- Job: the still centre of a solvent bottle cap. It seals the glass rim and holds two suction tubes and an air vent while a collar turns round it.
- Heights are from the bottle's rim, upward. Bottle bore: 30 mm.
- Collar: shoulder from 5.3 to 7.1, opening Ø40.2, recess Ø43.8 below it. The core enters through the collar's 45.3 x 4 thread, and must stay captive and turn freely.
- A 32 x 3 O-ring supplies the rim seal's spring, shielded from solvent.
- Three 1/4-28 flat-bottom ports in a row, 12 mm apart, floors at 4.6. The outer two take ferrules Ø5.18 on 3.18 mm tube.
- The middle fitting has a Ø5.25 nose and a shoulder at 15.1. A 5 x 3 O-ring under that shoulder needs a 2.4 mm gap.
- Loads: 280 N from the collar, 315 N on each tube port's floor.
- Splashes of water, alcohols and acetonitrile; 5 to 40 °C.
- 20,000 a year.

Solvent splashes settle the material: PTFE. It can't be injection moulded, so the core is turned from rod. The ports are milled while the blank is solid, and the thin lip is turned last.

The lip is Ø41 x 0.8 and is all that the O-ring presses on the glass. The groove behind it is Ø32.2 x 2.5, a 17% squeeze. Inside the groove the solid core lands on the rim and limits that squeeze.

A Ø42.4 x 2 flange takes the collar's thrust. Above it the Ø39.8 waist has 0.2 mm play a side, and a Ø41 bead at 8.0 catches the shoulder by 0.4 mm a side, with 0.9 mm end play.

The top is at 13.1, so the ports are 8.5 deep. Tapping stops 1.4 above the floor to leave room under the tap. The middle fitting's ring needs its seat at 15.1 - 2.4 = 12.7, hence a well 0.4 deep. At Ø10.7 it also keeps the ring from spreading. Tube bores are 3.3.

CAD program (build123d, mm):

```python
"""Core. Heights here are from the collar's lower edge: the bottle's rim, the brief's zero, is at CORE_Z = 17.9."""

from build123d import *

UNF_D = 6.35
UNF_DRILL = 5.5
TUBE_BORE = 3.3
OPENING_D = 40.2
CEILING_Z = 23.2
CORE_D, CORE_TOP, CORE_EDGE, CORE_ROOT = 40, 31, 1, 0.2
BEAD_D, BEAD_Z, BEAD_LAND, BEAD_RAMP = 41, 25.9, 0.4, 0.7
WAIST_D = OPENING_D - 0.4  # the collar runs here
PORT_X = 12
FLANGE_D, FLANGE_T = 42.4, 2  # passes the crests of the GL45 thread
GROOVE_D, GROOVE_W, GROOVE_R = 32.2, 2.5, 0.4  # inside it the solid core lands on the rim and limits the squeeze
LIP_D, LIP_T = 41, 0.8  # sealing lip, pressed on the bottle's rim by the O-ring behind it
PORT_DEPTH, PORT_MOUTH, BORE_MOUTH = 8.5, 7, 3.5  # 1/4-28 flat-bottom port; lead-in for the tube
PORT_THREAD = 7.1  # the tap stops 1.5 pitches above the floor
WELL_D, WELL_H = 10.7, 0.4  # keeps the vent O-ring from spreading
GROOVE_Z = CEILING_Z - FLANGE_T - GROOVE_W
CORE_Z = GROOVE_Z - LIP_T
FLOOR_Z = CORE_TOP - PORT_DEPTH
PORTS = [(-PORT_X, CORE_TOP), (0, CORE_TOP - WELL_H), (PORT_X, CORE_TOP)]  # x, and the height of the mouth


def turned(*corners, mode=Mode.ADD):
    """Revolves an outline of (diameter, z) or (diameter, z, corner radius) about Z."""
    with BuildSketch(Plane.XZ) as outline:
        Polygon(*[(c[0] / 2, c[1]) for c in corners], align=None)
        for d, z, radius in (c for c in corners if len(c) == 3):
            fillet(outline.vertices().sort_by_distance((d / 2, z, 0))[0], radius)
    revolve(outline.sketch, Axis.Z, mode=mode)


ramp, flange = BEAD_Z + BEAD_LAND, GROOVE_Z + GROOVE_W
with BuildPart() as core:
    turned((0, CORE_Z), (LIP_D, CORE_Z), (LIP_D, GROOVE_Z), (GROOVE_D, GROOVE_Z, GROOVE_R), (GROOVE_D, flange, GROOVE_R),
           (FLANGE_D, flange), (FLANGE_D, CEILING_Z), (WAIST_D, CEILING_Z, CORE_ROOT),
           (WAIST_D, BEAD_Z), (BEAD_D, BEAD_Z), (BEAD_D, ramp), (CORE_D, ramp + BEAD_RAMP),
           (CORE_D, CORE_TOP, CORE_EDGE), (WELL_D, CORE_TOP), (WELL_D, CORE_TOP - WELL_H), (0, CORE_TOP - WELL_H))
    for x, mouth in PORTS:
        with Locations((x, 0, mouth)):
            CounterSinkHole(UNF_D / 2, PORT_MOUTH / 2, mouth - CORE_TOP + PORT_THREAD, 90)
            CounterBoreHole(TUBE_BORE / 2, UNF_DRILL / 2, mouth - FLOOR_Z)
        with Locations((x, 0, FLOOR_Z)):
            CounterSinkHole(TUBE_BORE / 2, BORE_MOUTH / 2, 1, 118)

result = core.part
```
